- Quarter-turn latches hold the rear panel and the front door of a machine's base cabinet. Each latch tongue, 18 mm wide, needs something fixed to catch behind.
- One part should serve all three places. Depths are from the outer face of the panel or door.
- Rear, two places: the tongue points up, its tip 26 mm below the underside of a steel rail. The panel's folded top edge, 17 mm deep and 2 mm below the rail, should also rest here.
- Front, one place: the tongue points sideways at a 60 mm steel post, its tip 4 mm short of the post's side. The post's front face is 20 mm deep.
- In all three the tongue's front is 20 mm deep.
- Hand force on panel or door: about 20 N.
- The frame is welded and painted. Indoor use.
- Three per machine, 360 a year.

A plain square, 40 x 40 x 3 mm, fits both situations. It is sawn from S235 strip, welded on and painted with the frame.

The 3 mm fills the space between the panel's edge at 17 mm and the tongue at 20 mm. At the front the same 3 mm lies on the post's face, and the tongue passes behind the part that stands out.

Under the rear rail the square hangs down 40 mm, so the tongue overlaps it by 14 mm. A 30 mm square would leave only 4 mm. On the post it laps 20 mm for the weld and stands out 20 mm, which gives the tongue 16 mm.

Bending is slight. With the pull at the very edge of a rear striker, 20 N x 40 mm / (40 x 3²/6 mm³) = 13 MPa. Being square, it can't be welded on the wrong way round.

The model, in build123d:

```python
"""Latch striker."""

from build123d import *

def about(middle, size):
    return middle - size / 2, middle + size / 2


UP = (0, 0, 1)
REAR = (1, 0, 0)
LEFT = (0, 1, 0)
AXES = {"X": REAR, "Y": LEFT, "Z": UP}
ADD = Mode.ADD
STRIP_T = 3


def across(axis, level):
    return {"X": Plane.YZ, "Y": Plane.XZ, "Z": Plane.XY}[axis].offset(-level if axis == "Y" else level)


def block(x, y, z, mode=ADD, r=0, axis="Z"):
    """A box between limits; r rounds the edges that run along axis."""
    spans = [sorted(x), sorted(y), sorted(z)]
    if not r:
        with Locations(tuple((a + b) / 2 for a, b in spans)):
            Box(*(b - a for a, b in spans), mode=mode)
        return
    start, end = spans.pop("XYZ".index(axis))
    with BuildSketch(across(axis, start)) as section:
        with Locations(tuple((a + b) / 2 for a, b in spans)):
            RectangleRounded(*(b - a for a, b in spans), r)
    extrude(section.sketch, end - start, dir=AXES[axis], mode=mode)


with BuildPart() as part:
    block((0, STRIP_T), (-20, 20), about(0, 40))

result = part.part
```
